Each side of a quadcopter has two propellers, one behind the other, which need ducts round them. Datum: midway between the two rotor axes, on top of the base plate; +x outboard, sizes in mm.

- Rotors at (0, ±34.5), 63.5 across; tips run 14.4 to 16.4 above the base plate.
- An upper plate lies 19 above the base plate. Its M2 screws come down at (−26.2, ±8.3) and (−26.2, ±60.7).
- Base plate screws, M2, come up at (22.6, ±11.9), (27.2, ±61.7) and (−26.2, ±60.7). Each screw enters 4 deep. Spare 2.2 holes for location lie at (24.7, ±59.2).
- Motor wires, in a sleeve 4 × 2, leave each rotor inboard, at 45° toward the middle. The sleeve ends short of the duct; the three wires, each 0.9 thick, cross its wall side by side, 4.5 above the base plate.
- Battery landing load: 7.5 N on each inner upper screw.
- Walls and furniture are hit often.
- The craft's other side needs the same job done: 6,000 a year in all.

Frequent knocks and 6,000 pieces a year point to injection-moulded polycarbonate. Both rings are one moulding, symmetric fore and aft, so turning it round serves the other side from the same mould.

The throat radius is 32.75 mm, 1.0 mm outside the blade tips, and the inlet flares with a 4 mm radius. The wall runs from 1.1 mm at the exit to 1.6 mm at the throat, which gives the bore its draft. The rings meet at a bridge, and a curved web, 1.3 mm thick at its foot, closes the waist outside.

Lugs 6 mm high take the four outboard lower screws, in 1.7 mm pilots; two full-height bosses inboard take a screw at each end. The waist lugs stand in the air stream, so their upper edges are rounded. The mould reaches them along a flat in the bore, which cuts the tip gap to 0.8 mm there. The corner lugs lie under the lip and need slides. A 2 mm peg beneath each one centres its ring. A notch 4.5 mm wide and 7 mm high passes the wires.

CAD program (CadQuery, mm):

```python
"""Duct pair. Two rings in one moulding; it is symmetric fore and aft, so it serves on both sides. +x is outboard."""

import cadquery as cq
from math import cos, radians, sin, sqrt, tan

MOTOR_Y = 34.5
DUCT_H = 19
FORM_D = 1.7
THROAT_R, THROAT_Z, EXIT_R, WALL_R = 32.75, 15, 33.1, 34.2
FLARE_R, LIP_R, BEAD_R = 4, 37.7, 0.7
DRAFT = 0.6
WAIST_R, WEB_T, WEB_H, BRIDGE_X = 50, 1.3, 18.5, 7
BOSS_D, BOSS_R, EAR_BOSS_H = 5, 37, 5.5
EAR_PILOT, PIN_DRAFT = 4.7, 0.025
LUG_D, LUG_H, LUG_EDGE, WAIST_LUG_R, CORNER_LUG_R, LUG_PILOT = 5.6, 6, 0.7, 32, 38.5, 4.7
PEG_R = 35
PEG_D = 2
PEG_L = 1.6
PEG_LEAD = 0.4
SHOULDER_Z = LUG_H - LUG_EDGE
BAND_R, SHUT_OFF = (32.4, 32.55), 3  # a flat in the bore over the waist lug
NOTCH_W, NOTCH_H = 4.5, 7
WAIST_AT, EAR_AT, END_AT, CORNER_AT = 45, 135, 225, 315  # degrees from +x, round the front ring's axis at y = -34.5


def polar(r, angle, x=0, y=0):
    return x + r * cos(radians(angle)), y + r * sin(radians(angle))


WAIST_X = sqrt((WALL_R + WAIST_R) ** 2 - MOTOR_Y ** 2)  # centre of the waist's arc, from the rotors' line


def ring_plane(side, angle, z=0):
    """On the axis of the front (-1) or rear (1) ring of a duct pair, x pointing along angle as the front ring has it."""
    return cq.Plane((0, side * MOTOR_Y, z), (*polar(1, -side * angle), 0), (0, 0, 1))


def upright(side):
    return cq.Plane((0, side * MOTOR_Y, 0), (0, side, 0), (side, 0, 0))


def tongue(reach, width, back, z=0, inset=0):
    """A lug's outline: round about x = reach, and running straight to x = back."""
    r, way = width / 2 - inset, 1 if reach > back else -1
    back += way * inset
    return (
        cq.Workplane("XY", origin=(0, 0, z))
        .moveTo(reach, -r * way)
        .threePointArc((reach + r * way, 0), (reach, r * way))
        .lineTo(back, r * way)
        .lineTo(back, -r * way)
        .close()
        .val()
    )


def hanging_tongue(reach, width, back, height, draft):
    """A tongue with its full outline at z = 0, narrowing downwards."""
    inset = height * tan(radians(draft))
    return cq.Solid.makeLoft([tongue(reach, width, back), tongue(reach, width, back, -height, inset)])


def lug(reach):
    """It stands out from the wall, its end round about x = reach; one that stands in the air stream has a round upper edge."""
    body = hanging_tongue(reach, LUG_D, EXIT_R + 0.5, LUG_H, 1)
    part = cq.Workplane(obj=body.moved(cq.Location((0, 0, LUG_H))))
    if reach < EXIT_R:
        part = part.faces(">Z").edges("not |Y").fillet(LUG_EDGE)
    return part.val()


def cone(plane, x, z, bottom_r, top_r, height):
    """Upright, its lower end at height z on the plane's x axis."""
    return cq.Solid.makeCone(bottom_r, top_r, height, plane.toWorldCoords((x, 0, z)))


def band_width(z):
    return LUG_D + 2 * (z - SHOULDER_Z) * tan(radians(SHUT_OFF))


slope, rings = tan(radians(DRAFT)), [(0, MOTOR_Y), (0, -MOTOR_Y)]
touch = WAIST_X * WALL_R / (WALL_R + WAIST_R), MOTOR_Y * WAIST_R / (WALL_R + WAIST_R)


def outline(z):
    """Walls and waist at height z."""
    grow = z * slope
    r = WALL_R + grow
    tip = WAIST_X * r / (WALL_R + WAIST_R), MOTOR_Y * (1 - r / (WALL_R + WAIST_R))
    bridge_x = BRIDGE_X - (WEB_H - z) * slope
    heel = -bridge_x, MOTOR_Y - sqrt(r * r - bridge_x ** 2)
    return (
        cq.Workplane("XY", origin=(0, 0, z))
        .moveTo(*tip)
        .threePointArc((0, MOTOR_Y + r), heel)
        .lineTo(heel[0], -heel[1])
        .threePointArc((0, -MOTOR_Y - r), (tip[0], -tip[1]))
        .threePointArc((WAIST_X - WAIST_R + grow, 0), tip)
        .close()
        .val()
    )


duct = cq.Workplane(obj=cq.Solid.makeLoft([outline(WEB_H), outline(0)]))  # walls and waist

pocket = (  # open triangle behind the web
    cq.Sketch()
    .polygon([
        (BRIDGE_X, -touch[1]), (touch[0], -touch[1]), touch, (BRIDGE_X, touch[1]), (BRIDGE_X, -touch[1]),
    ])
    .push(rings)
    .circle(WALL_R, mode="s")
    .reset()
    .push([(WAIST_X, 0)])
    .circle(WAIST_R + WEB_T, mode="s")
    .reset()
    .vertices(">X")
    .fillet(0.8)
    .reset()
)
duct = duct.cut(cq.Workplane("XY").placeSketch(pocket).extrude(WEB_H, taper=DRAFT))

for side in (-1, 1):
    top, under = (LIP_R - BEAD_R, DUCT_H), (LIP_R - BEAD_R, DUCT_H - 2 * BEAD_R)
    root = (WALL_R - 0.1, THROAT_Z - 0.5)
    lip = (  # inlet lip
        cq.Workplane(upright(side))
        .moveTo(*root)
        .lineTo(THROAT_R - 1, root[1])
        .lineTo(THROAT_R - 1, DUCT_H)
        .lineTo(*top)
        .threePointArc((LIP_R, DUCT_H - BEAD_R), under)
        .radiusArc(root, -FLARE_R)
        .close()
        .revolve(360, (0, 0), (0, 1))
    )
    duct = duct.union(lip)
    for angle, height in ((EAR_AT, EAR_BOSS_H), (END_AT, DUCT_H)):  # bosses under the upper plate
        boss = hanging_tongue(BOSS_R, BOSS_D, THROAT_R, height, DRAFT)
        duct = duct.union(cq.Workplane(obj=boss.moved(cq.Location(ring_plane(side, angle, DUCT_H)))))

for side in (-1, 1):
    mouth = (THROAT_R + FLARE_R, THROAT_Z + FLARE_R)
    passage = (  # air passage: flare, throat and diffuser
        cq.Workplane(upright(side))
        .moveTo(*mouth)
        .lineTo(mouth[0], DUCT_H + 1)
        .lineTo(0, DUCT_H + 1)
        .lineTo(0, 0)
        .lineTo(EXIT_R, 0)
        .lineTo(THROAT_R, THROAT_Z)
        .radiusArc(mouth, FLARE_R)
        .close()
        .revolve(360, (0, 0), (0, 1))
    )
    duct = duct.cut(passage)

for side in (-1, 1):
    for angle in (EAR_AT, END_AT):  # the bosses' seats stand in the flare
        duct = duct.union(
            cq.Workplane(ring_plane(side, angle, DUCT_H))
            .center(BOSS_R, 0)
            .circle(BOSS_D / 2 - 0.2)
            .extrude(-1.2)
        )
    for angle, reach in ((WAIST_AT, WAIST_LUG_R), (CORNER_AT, CORNER_LUG_R)):  # lugs for the outboard lower screws
        plane = ring_plane(side, angle)
        duct = duct.union(cq.Workplane(obj=lug(reach).moved(cq.Location(plane))))
        duct = duct.cut(cone(plane, reach, 0, FORM_D / 2 + PIN_DRAFT, FORM_D / 2 - PIN_DRAFT, LUG_PILOT))

    corner = ring_plane(side, CORNER_AT)
    duct = duct.union(
        cone(corner, PEG_R, PEG_LEAD - PEG_L, PEG_D / 2 - PIN_DRAFT, PEG_D / 2, PEG_L - PEG_LEAD)
    )
    duct = duct.union(cone(corner, PEG_R, -PEG_L, PEG_D / 2 - PEG_LEAD, PEG_D / 2 - PIN_DRAFT, PEG_LEAD))

    band = (  # the cavity reaches the waist lug along this flat
        cq.Workplane(ring_plane(side, WAIST_AT, SHOULDER_Z))
        .moveTo(BAND_R[0], 0)
        .rect(EXIT_R + 0.5 - BAND_R[0], band_width(SHOULDER_Z), centered=(False, True))
        .workplane(offset=THROAT_Z - SHOULDER_Z)
        .moveTo(BAND_R[1], 0)
        .rect(EXIT_R + 0.5 - BAND_R[1], band_width(THROAT_Z), centered=(False, True))
        .loft()
    )
    duct = duct.union(band)

    ear, end = ring_plane(side, EAR_AT), ring_plane(side, END_AT)
    duct = duct.cut(  # way of the motor wires
        cq.Workplane(ear).center(WALL_R, 0).rect(6, NOTCH_W).extrude(NOTCH_H, taper=1)
    )
    duct = duct.cut(
        cone(ear, BOSS_R, DUCT_H - EAR_PILOT, FORM_D / 2 - PIN_DRAFT, FORM_D / 2 + PIN_DRAFT, EAR_PILOT)
    )
    # takes a screw in each end
    duct = duct.cut(
        cone(end, BOSS_R, DUCT_H / 2, FORM_D / 2 - 3 * PIN_DRAFT, FORM_D / 2 + PIN_DRAFT, DUCT_H / 2)
    )
    duct = duct.cut(cone(end, BOSS_R, 0, FORM_D / 2 + PIN_DRAFT, FORM_D / 2 - 3 * PIN_DRAFT, DUCT_H / 2))

result = duct
```
